In a toy's battery bay, this contact joins two neighbouring AA cells in series and carries 0.5 A. Make it for 400,000 a year, to be fitted by hand without screws.

Datum: midway between the two cell axes, which are 15.6 mm apart, on the plane of the contact's back. It slides up from the open side of the bay into a pocket 27.3 mm wide at its mouth and 27.0 mm at its roof. Lips cover its two edges. Their backs stand at least 0.6 mm ahead of the datum, and their front faces 1.65 mm. The pocket's roof is 7.4 mm above the axes and 1.6 mm thick, with a slot of 4.0 × 1.06 mm at the middle, its centre 0.5 mm ahead of the datum.

One cell offers its raised plus end. Behind the other goes a coil spring, 4.6 mm outside and 3.7 mm inside, soldered on, that presses with 3 to 5 N. A cell put in the wrong way round must not make contact: its flat end stops at the lips.

A flat stamping does all of this. It is C260 brass, 0.4 mm thick, which forms, solders and conducts well; nickel plating keeps the contact faces clean.

The plate is 26.6 mm wide, so it slides in its pocket with 0.35 mm at each edge at the mouth and 0.2 mm at the roof, and its corners are clipped to find the way in. A tag 3.4 mm wide passes through the roof's slot and is folded over the outside. That holds the plate without a screw.

In front of each cell a pip is pressed up by 0.8 mm. Its top is 1.2 mm ahead of the plate's back, 0.45 mm behind the front of the lips. A raised plus end reaches in and touches it, while a flat end stops short, so a reversed cell stays dead. The same pip is 3.6 mm wide at its foot and centres the 3.7 mm bore of the spring for soldering. One shape therefore serves at either end of the bay.

CAD program (CadQuery, mm):

```python
"""Bridge contact."""

import math
import cadquery as cq

CELL_PITCH = 15.6
CELL_Z = 17.2
BAY_TOP = 24.6
BAY_WALL = 1.6
BOX_TOP = BAY_TOP + BAY_WALL
CONTACT_T, CONTACT_W, CONTACT_LOW = 0.4, 11, 12
PIP_D, PIP_H = 2, 0.8  # stays 0.45 behind the lips: a cell's plus nub reaches it, the flat end of a reversed cell doesn't
TAG_W, TAG_L, TAG_R, TAG_HOLE_D, TAG_EDGE = 3.4, 4.6, 0.35, 1.2, 1.6  # folded out over the box, it holds the plate
TAG_ROOT = BOX_TOP - CELL_Z - 0.1


def spin(profile, at=(0, 0)):
    """Revolves a profile of (radius, z) about the upright through at."""
    return cq.Workplane("XZ", origin=(*at, 0)).polyline(profile).close().revolve(360, (0, 0), (0, 1))


TAG_FLAT_TOP = TAG_ROOT + math.pi / 2 * (TAG_R + CONTACT_T / 2) + TAG_L


def contact_plan(span, top=TAG_FLAT_TOP):
    """A contact plate over cells that lie span apart, with its tag up to top. y is up from the cell's axis."""
    half, low, high = (span + CONTACT_W) / 2, CONTACT_LOW - CELL_Z, BAY_TOP - CELL_Z
    side = [(half - 0.5, low), (half, low + 0.5), (half, high - 0.5), (half - 0.5, high), (TAG_W / 2, high), (TAG_W / 2, top)]
    return side + [(-x, y) for x, y in side[::-1]]


def pip_spots(span):
    return sorted({(-span / 2, 0), (span / 2, 0)})


span = CELL_PITCH
folded = True

plate = cq.Workplane("XY").polyline(contact_plan(span, TAG_ROOT if folded else TAG_FLAT_TOP)).close().extrude(CONTACT_T)
for at in pip_spots(span):
    pip, hollow = (
        spin([(0, z), (PIP_D / 2 + PIP_H, z), (PIP_D / 2, z + PIP_H), (0, z + PIP_H)], at)
        for z in (CONTACT_T, 0)
    )
    plate = plate.union(pip).cut(hollow)

hole = cq.Workplane("XY", origin=(0, TAG_FLAT_TOP - TAG_EDGE, 0))
if folded:
    bend = (
        cq.Workplane("XZ", origin=(0, TAG_ROOT, 0))
        .moveTo(0, CONTACT_T / 2)
        .rect(TAG_W, CONTACT_T)
        .revolve(90, (0, -TAG_R), (-1, -TAG_R))
    )
    tag = cq.Workplane("XY").box(TAG_W, CONTACT_T, TAG_L).translate((0, TAG_ROOT + TAG_R + CONTACT_T / 2, -TAG_R - TAG_L / 2))
    plate = plate.union(bend).union(tag)
    hole = cq.Workplane("XZ", origin=(0, TAG_ROOT + TAG_R, TAG_EDGE - TAG_R - TAG_L))
if not span:
    plate = plate.cut(hole.circle(TAG_HOLE_D / 2).extrude(1.5 * CONTACT_T, both=True))

result = plate
```
